- Vessel in which an ultrasonic probe treats 20 to 25 ml of liquid. The probe's tip drives the sample down and out through three side loops, which cool it and return it higher up. Datum: the mat it stands on, and the vessel's axis.
- Loops: tube 9 mm outside with a 1.2 mm wall, one every 120 degrees, each holding 2 ml. Upper ends: 17.5 mm from the axis, 40.5 mm up, level. Lower ends: 14.4 mm out, 4.8 mm up, pointing out and 10 degrees down.
- The vessel stands on the loops, which touch the mat; the body must not.
- At 20 ml the upper mouths must be all but covered.
- Probe: 2 mm tip, dipped 5 to 20 mm from above, touching nothing.
- The sample must be visible. Filled by pipette.
- Wiped with 70% ethanol, autoclaved at 121 °C.
- 1,500 a year.

Borosilicate glass shows the sample and bears both ethanol and the autoclave. The body is drawn down from 30 mm tube with a 1.5 mm wall and closed on a glass lathe. Six stubs are blown out for the loops, and the piece is annealed.

The volume decides the shape. Inside, the body narrows from 27 mm at 46 mm height to 16 mm above a round bottom. Up to the crown of the upper mouths, at 44 mm, body and loops together then hold about 20 ml. A straight 27 mm tube with a round bottom would take about 21 ml to that height without the loops, and 20 ml would leave the upper mouths dry. The cone also leads the stream from the tip towards the lower mouths.

Another 5 ml raises the level by 5,000 / 573 mm² = 9 mm. The open rim, at 82 mm, is still about 30 mm higher. The round bottom ends 1 mm above the mat, so the vessel rests on its three loops.

The part in CadQuery (millimetres):

```python
"""Cell body."""

import math

import cadquery as cq

CELL_D, CELL_WALL, CELL_H, CELL_WAIST_Z, CELL_FOOT_R, CELL_FOOT_Z = 30, 1.5, 82, 46, 9.5, 10.5
LOOPS, LOOP_D, LOOP_WALL, LOOP_R, LOOP_OUT, LOOP_RISE, STUB_L = 3, 9, 1.2, 18, 17.5, 10, 11.5
LOOP_Z = LOOP_R + LOOP_D / 2


def cell_stubs(d):
    """Rods of diameter d, from where the loops meet their stubs into the cell."""
    top = cq.Workplane("YZ", origin=(LOOP_OUT, 0, LOOP_Z + LOOP_R)).circle(d / 2).extrude(-STUB_L)
    bottom = (
        cq.Workplane("YZ", origin=(LOOP_OUT, 0, LOOP_Z - LOOP_R))
        .circle(d / 2)
        .extrude(-STUB_L)
        .rotate((LOOP_OUT, 0, LOOP_Z), (LOOP_OUT, 1, LOOP_Z), LOOP_RISE)
    )
    pair = top.union(bottom)
    stubs = pair
    for k in range(1, LOOPS):
        stubs = stubs.union(pair.rotate((0, 0, 0), (0, 0, 1), 360 / LOOPS * k))
    return stubs


def solid(inset, over):
    r = CELL_D / 2 - inset
    foot_r = CELL_FOOT_R - inset
    mid = foot_r * math.sqrt(0.5)
    return (
        cq.Workplane("XZ")
        .moveTo(0, CELL_FOOT_Z - foot_r)
        .threePointArc((mid, CELL_FOOT_Z - mid), (foot_r, CELL_FOOT_Z))
        .lineTo(r, CELL_WAIST_Z)
        .lineTo(r, CELL_H + over)
        .lineTo(0, CELL_H + over)
        .close()
        .revolve(360, (0, 0, 0), (0, 1, 0))
    )


result = (
    solid(0, 0)
    .union(cell_stubs(LOOP_D))
    .cut(cell_stubs(LOOP_D - 2 * LOOP_WALL))
    .cut(solid(CELL_WALL, 1))
)
```
